Small sensor boards ride on the hips and legs of a walking exoskeleton, and each needs a cover against fingers, knocks and sweat. The board is 30 × 42 mm and 1.6 mm thick, and stands 2 mm above a holder of 35 × 47 mm; from its centre, two 2.9 mm screws pass through it at (−11, 17) and (11, −17), go on into the holder, and must clamp board and cover together. Leads enter over the middle 22 mm of both long sides, and the cover may rise at most 25 mm from the holder. Thirty are needed a year.

Thirty a year cannot pay for a mould, and the cover needs inside posts and side openings, so I sinter it from PA12 powder. That takes no tool and needs no draft.

The outline matches the 35 × 47 mm holder. Walls and roof are 2 mm thick, which leaves 0.5 mm round the board. The cover is 19.5 mm high and rises 20 mm from the holder.

Two 6 mm posts hang from the roof and end on the board's top face. The screws pass through 3.2 mm holes in them, so the same two screws hold the cover and press the board down. If the walls met the holder just as the posts meet the board, a board just 0.16 mm too thin, which the usual 10% allows, would stay loose. So the foot of the walls stops 0.5 mm above the holder, and only the posts bear hard. Soft closed-cell foam tape, 2 mm wide and 1 mm thick, is stuck under the foot to keep sweat out of the gap. Each long side has a window 24 mm long, open at the bottom, so the cover drops over leads that are already connected. But the window reaches 15 mm above the holder and the leads do not fill it, so by itself it would let a child's finger or sweat reach the board. Each window therefore has a flap of 2 mm rubber, 32 × 19 mm, glued to the outside along its top and sides, reaching 1 mm below the walls' foot and slit from below for the leads. The model below is the sintered cover alone, without the tape and the flaps. The top edges are rounded by 1.2 mm, because the cover moves close to hands and clothing.

CAD program (CadQuery, mm):

```python
"""Board cover. z = 0 is the holder's underside; the holder's top is at z = 10."""

import cadquery as cq

BOARD_W, BOARD_L, BOARD_T, BOARD_Z = 30, 42, 1.6, 12
BOARD_HOLES = [(-11, 17), (11, -17)]
CASE_W = 35
CASE_L = 47
CASE_H = 30
HOLDER_T = 10
FOOT_GAP = 0.5  # under the walls, so that only the posts bear hard; foam tape fills it


def make_board_cover():
    cover = (
        cq.Workplane("XY", origin=(0, 0, HOLDER_T + FOOT_GAP))
        .rect(CASE_W, CASE_L)
        .extrude(CASE_H - HOLDER_T - FOOT_GAP)
        .edges("|Z")
        .fillet(2)
        .faces(">Z")
        .edges()
        .fillet(1.2)
    )
    cavity = (
        cq.Workplane("XY", origin=(0, 0, HOLDER_T))
        .rect(BOARD_W + 1, BOARD_L + 1)
        .extrude(CASE_H - 2 - HOLDER_T)
    )
    posts = (
        cq.Workplane("XY", origin=(0, 0, BOARD_Z + BOARD_T))
        .pushPoints(BOARD_HOLES)
        .circle(6 / 2)
        .extrude(CASE_H - 1 - BOARD_Z - BOARD_T)
    )
    # windows for the terminals, each behind a glued rubber flap
    windows = (
        cq.Workplane("XY", origin=(0, 0, HOLDER_T))
        .rect(CASE_W, 24)
        .extrude(CASE_H - 5 - HOLDER_T)
    )
    holes = cq.Workplane("XY").pushPoints(BOARD_HOLES).circle(3.2 / 2).extrude(CASE_H)
    return cover.cut(cavity).union(posts).cut(windows).cut(holes)


result = make_board_cover()
```
